This part is the soft lining of a finger loop on claw scissors. The finger, often damp, presses towards the other loop to cut, with up to 40 N on a claw and 150 N in the hardest squeeze, and pushes the other way to open.

The loop is glass-filled PP, 6 mm thick, with faces at Z = ±3. Measured from the scissors' pivot, with Y towards the tip, its opening at the faces is an oval from X = 2.6 to 24.6 and Y = -34 to -69. The other loop lies on the low-X side. Round the inside, at mid-thickness, runs a rib about 4.7 mm wide at its base. It is about 2 mm high on the low-X side, 0.6 mm on the high-X side and up to 3 mm at the ends.

Leave a finger opening of at least 23 x 14 mm. Nothing may stand above the faces, and the lining must stay in for the life of the tool. It meets water and disinfectant. Yearly need: 400,000.

A soft grip that must never come out is best moulded in place, so I shoot TPE into the finished loop, in a grade that bonds to PP. It fills the opening and closes over the rib, which keys it.

The finger hole is 26 x 17 mm. Padding goes where the finger bears: the lining stands about 4 mm in from the loop on the low-X side and up to 5 mm at the ends, but only about 1.3 mm on the high-X side. Over the rib that leaves 0.7 to 3 mm of TPE. The surface is crowned, falling away towards both faces, so no edge presses on the finger.

For damp hands the pressed side has 17 grooves, 0.6 mm wide at 1.45 mm pitch and about 0.9 mm deep at the middle of the pad. They run along the mould's pull. Their floors are rounded, and the ribs between them have 0.3 mm radii.

CAD program (CadQuery, mm):

```python
"""Liner."""

import cadquery as cq
from math import dist, sqrt

HANDLE_T = 6  # the faces are drawn without their fine matt grain
LINER = [((2.6, -55), (6.4, -55)), ((2.9, -62), (6.7, -60)), ((4.3, -67), (7.8, -63.2)), ((8.5, -69.3), (10.6, -64.8)),
         ((15.9, -66), (15, -63.7)), ((22, -58), (20.8, -57.6)), ((24.6, -49), (23.2, -49)), ((21.3, -40), (20.5, -41.2)),
         ((16, -35.7), (16.8, -38.7)), ((11, -34.1), (13.3, -38.4)), ((6.4, -36), (9.9, -39.6)), ((4.1, -40), (7.9, -42)),
         ((3, -46), (6.8, -46.5))]
SEAM = [seam for seam, _ in LINER]
CROWN = [(0, 1), (1.4, 0.9), (2.5, 0.64), (HANDLE_T / 2, 0.3)]  # height, and share of the way from seam to hole
KEY = [1.8, 1.9, 2.2, 3, 1.6, 0.55, 0.6, 0.7, 2, 3, 2.6, 2.3, 2.1]  # height of the handle's rib under each of those points
KEY_SIDE = [(0, 1), (1.4, 0.92), (2.25, 0.48), (2.35, 0.05), (HANDLE_T / 2, 0)]  # it keys the liner and stiffens the loop
GROOVES, GROOVE_PITCH, FIRST_GROOVE = 17, 1.45, -40
GROOVE_W, FLOOR_R, RIB_R = 0.6, 0.25, 0.3
GROOVE_R, GROOVE_RUN = 3, 1.3  # a groove's floor curves so from face to face, and ends round this far behind its middle
PAD, PAD_R = (5.5, -55), 60  # the floors of the grooves lie on this arc


def ovals(profile, depths):
    """Sections of the finger loop from face to face, each standing in from the seam by its share of the depths."""
    steps = [0]
    for a, b in zip(SEAM, SEAM[1:] + SEAM[:1]):
        steps.append(steps[-1] + dist(a, b))
    sections = []
    for height, share in sorted({(side * height, share) for height, share in profile for side in (-1, 1)}):
        points = [cq.Vector(*seam, height) + (cq.Vector(*hole) - cq.Vector(*seam)).normalized() * (depth * share)
                  for (seam, hole), depth in zip(LINER, depths)]
        oval = cq.Edge.makeSpline(points, [cq.Vector(0, -1, 0)] * 2, periodic=True, parameters=steps, scale=False)
        sections.append(cq.Wire.assembleEdges([oval]))
    return sections


def loop_opening():
    """The room in the handle's loop, narrowest at the parting."""
    return cq.Workplane(obj=cq.Solid.makeLoft(ovals(KEY_SIDE, KEY), True))


def make_liner():
    rows = [FIRST_GROOVE - k * GROOVE_PITCH for k in range(GROOVES)]
    half = sqrt(GROOVE_R**2 - (GROOVE_R - GROOVE_RUN) ** 2)
    groove = (
        cq.Workplane("XZ", origin=(0, GROOVE_W / 2, 0))
        .moveTo(-GROOVE_RUN, -half)
        .threePointArc((0, 0), (-GROOVE_RUN, half))
        .lineTo(-GROOVE_RUN, HANDLE_T)
        .lineTo(HANDLE_T - GROOVE_RUN, HANDLE_T)
        .lineTo(HANDLE_T - GROOVE_RUN, -HANDLE_T)
        .lineTo(-GROOVE_RUN, -HANDLE_T)
        .close()
        .extrude(GROOVE_W)
        .edges()
        .fillet(FLOOR_R)
        .val()
    )
    grooves = (
        cq.Workplane("XY")
        .pushPoints([(PAD[0] + PAD_R - sqrt(PAD_R**2 - (y - PAD[1]) ** 2), y) for y in rows])
        .eachpoint(lambda place: groove.moved(place))
    )
    hole = cq.Solid.makeLoft(ovals(CROWN, [dist(*row) for row in LINER]))
    liner = loop_opening().cut(hole).cut(grooves)
    crown = max(liner.faces().vals(), key=lambda face: len(face.innerWires()))
    return liner.newObject([edge for lip in crown.innerWires() for edge in lip.Edges()]).fillet(RIB_R)


result = make_liner()
```
